- Takes a planetary gear's output through its bearing to a mitre gear that bends a robot's elbow.
- Datum: the outer face of bearing 3801 (12 x 21 x 7); outward is plus.
  - bearing's inner ring: -7 to 0, 15 mm across
  - planet carrier: shoulder against the ring at -7; stub 7.98 mm across from -7 to -1; hexagon 5.03 across flats from -1 to 5, with an M3 thread in its end
  - mitre gear, hardened: back at 1.7, end at 11.3; bore 10 mm with a flat 4 from the axis
- The bearing's opening is 18.6 mm across.
- Carrier and part must clamp the inner ring between them.
- Torque 1.5 N m, 3 at peak, both ways. The teeth then push sideways with 350 N at about 10.5.
- Packed in grease at the gear; 80 a year.

Torque comes in by a hexagon and leaves by a flat, within 18 mm. From behind, an 8 mm bore takes the carrier's stub, and a broached 5 mm hexagon is pressed on its 5.03. Over 5.8 mm, 3 N m makes about 125 MPa on the flats.

The 12.005 mm journal is 6.9 mm long, 0.1 short of the bearing. An M3 screw, sunk in the outer end, can therefore pull shaft and carrier together on the inner ring. A 14.5 mm collar is the shoulder for that ring on one side and for the gear on the other.

The gear's spigot is 10.03 mm, a press fit, and 9 mm long, with a milled flat that sees about 110 MPa. Stainless 303, turned from bar, stands these pressures and isn't shaved when the hard gear is pressed on. The 350 N acts outside the only bearing, so tilt there is to be tested.

The model, in OpenSCAD:

```openscad
// Elbow shaft. z points outward, and z = 0 lies 1 mm outside the bearing's outer face.

$fn = 96;

UPPER_ARM = 101;
LEAD_IN = 0.3;
TIGHT = 0.03;
ON_SHAFT = 0.005;
OUTPUT_BEARING = [12, 21, 7];  // 3801, double-row angular contact
OUTPUT_JOURNAL = OUTPUT_BEARING[0] + ON_SHAFT;
LIP = 1;
SHOULDER_D = 14.5;
GEAR_FRONT = -LIP - OUTPUT_BEARING[2];
CARRIER_STUB_D = 8;
CARRIER_STUB_L = 6;
CARRIER_HEX = 5;
ELBOW_FACE_Z = -83;
MITRE_BORE = 10;
MITRE_FLAT = 4;
MITRE_SEAT = UPPER_ARM + ELBOW_FACE_Z - 0.7;
eps = 0.01;

// A turned piece, from its [diameter, z] corners.
module turned(profile) {
    rotate_extrude()
        polygon([for (p = profile) [p[0] / 2, p[1]]]);
}

C = LEAD_IN;
JOURNAL_END = GEAR_FRONT + 0.1;
STUB_FLOOR = GEAR_FRONT + CARRIER_STUB_L + 0.2;
JOURNAL = [
    [SHOULDER_D, -LIP], [OUTPUT_JOURNAL, -LIP],
    [OUTPUT_JOURNAL, JOURNAL_END + C], [OUTPUT_JOURNAL - 2 * C, JOURNAL_END],
    [CARRIER_STUB_D + 2 * C, JOURNAL_END], [CARRIER_STUB_D, JOURNAL_END + C],
    [CARRIER_STUB_D, STUB_FLOOR], [0, STUB_FLOOR],
];
SINK_D = 6.75;  // ISO 10642 M3
SINK_DEPTH = (SINK_D - CARRIER_HEX) / 2;
PINION_SEAT = UPPER_ARM + ELBOW_FACE_Z - MITRE_SEAT;
ELBOW_SHAFT_TOP = PINION_SEAT + 9;
ELBOW_SHAFT_PROFILE = concat([
    [0, ELBOW_SHAFT_TOP],
    [MITRE_BORE + TIGHT - 2 * C, ELBOW_SHAFT_TOP], [MITRE_BORE + TIGHT, ELBOW_SHAFT_TOP - C],
    [MITRE_BORE + TIGHT, PINION_SEAT], [SHOULDER_D, PINION_SEAT],
], JOURNAL);

difference() {
    turned(ELBOW_SHAFT_PROFILE);

    // hex socket, right through
    translate([0, 0, STUB_FLOOR - eps])
        cylinder(r = CARRIER_HEX / 2 / cos(30), h = ELBOW_SHAFT_TOP - STUB_FLOOR + 2 * eps, $fn = 6);

    // countersink for the screw head
    translate([0, 0, ELBOW_SHAFT_TOP - SINK_DEPTH - eps])
        cylinder(r1 = CARRIER_HEX / 2 - eps, r2 = SINK_D / 2 + eps, h = SINK_DEPTH + 2 * eps);

    // flat for the mitre gear
    translate([-MITRE_BORE / 2, MITRE_FLAT, PINION_SEAT])
        cube([MITRE_BORE, 2, ELBOW_SHAFT_TOP]);
}
```
